Design the block that carries a board camera and tilts it between a servo and a pivot screw, in the dry nose of an underwater vehicle. The tilt axis is the datum, with its zero where the lens's axis crosses it. The servo's round horn presents its face 16 mm to one side, with two 2.2 mm tapping screws 8.5 mm fore and aft of the axis. On the other side a shoulder screw with a 7 mm long M3 end bears 16 mm from that zero, and it is taken out for service. The camera board, 26 x 25 mm, stands 12 mm behind the axis on four 2.2 mm tapping screws, 21 mm apart across and 20 mm in height. Its lens holder is 16 mm in diameter and reaches 25 mm forward. The servo is rated 0.06 N m, so keep the whole light.

Horn and pivot screw fix the width at 32 mm, and the board fixes the back face. Between them I need little more than a tunnel for the lens. The block is 24 mm long and 26 mm high, with a 17 mm bore right through; the 16 mm lens holder has 0.5 mm round it and the lens's front rim stands 1 mm proud, so the block does not shade the picture.

Three a year and hardly any load make this a small ASA print. The four camera screws and two horn screws cut their own threads in 1.7 mm holes. The horn holes are 5.5 mm deep and leave 2 mm before the lens bore.

The pivot screw will be undone again, and printed threads wear, so that side has a 4 mm hole for a knurled brass M3 insert. The edges that run along the lens are chamfered 1.5 mm. It prints on its front face, so the camera's screw holes stand upright and come out round.

CAD program (FreeCAD, mm):

```python
"""Camera cradle."""

import FreeCAD as App
import Part
from FreeCAD import Vector

SIDES = (-1, 1)  # aft, fore
INSERT_D = 4
CRADLE_W, CRADLE_H, CRADLE_L, LENS_ROOM = 32, 26, 24, 17
CAMERA_HOLES = (21, 20)
HORN_HOLES = 8.5


def corners(x, pitch, y=0):
    return [(x + i * pitch[0] / 2, y + j * pitch[1] / 2) for i in (-1, 1) for j in (-1, 1)]


cradle = Part.makeBox(CRADLE_L, CRADLE_W, CRADLE_H, Vector(-CRADLE_L / 2, -CRADLE_W / 2, -CRADLE_H / 2))
cradle = cradle.makeChamfer(1.5, [e for e in cradle.Edges if e.BoundBox.XLength > CRADLE_L / 2])

cuts = [Part.makeCylinder(LENS_ROOM / 2, CRADLE_L, Vector(-CRADLE_L / 2, 0, 0), Vector(1, 0, 0))]
for y, z in corners(0, CAMERA_HOLES):
    cuts.append(Part.makeCylinder(0.85, 6, Vector(-CRADLE_L / 2, y, z), Vector(1, 0, 0)))
for s in SIDES:
    cuts.append(Part.makeCylinder(0.85, 5.5, Vector(s * HORN_HOLES, CRADLE_W / 2, 0), Vector(0, -1, 0)))
# heat-set insert for the pivot screw
cuts.append(Part.makeCylinder(INSERT_D / 2, 9, Vector(0, -CRADLE_W / 2, 0), Vector(0, 1, 0)))

for c in cuts:
    cradle = cradle.cut(c)

result = cradle.removeSplitter()
Part.show(result)
```
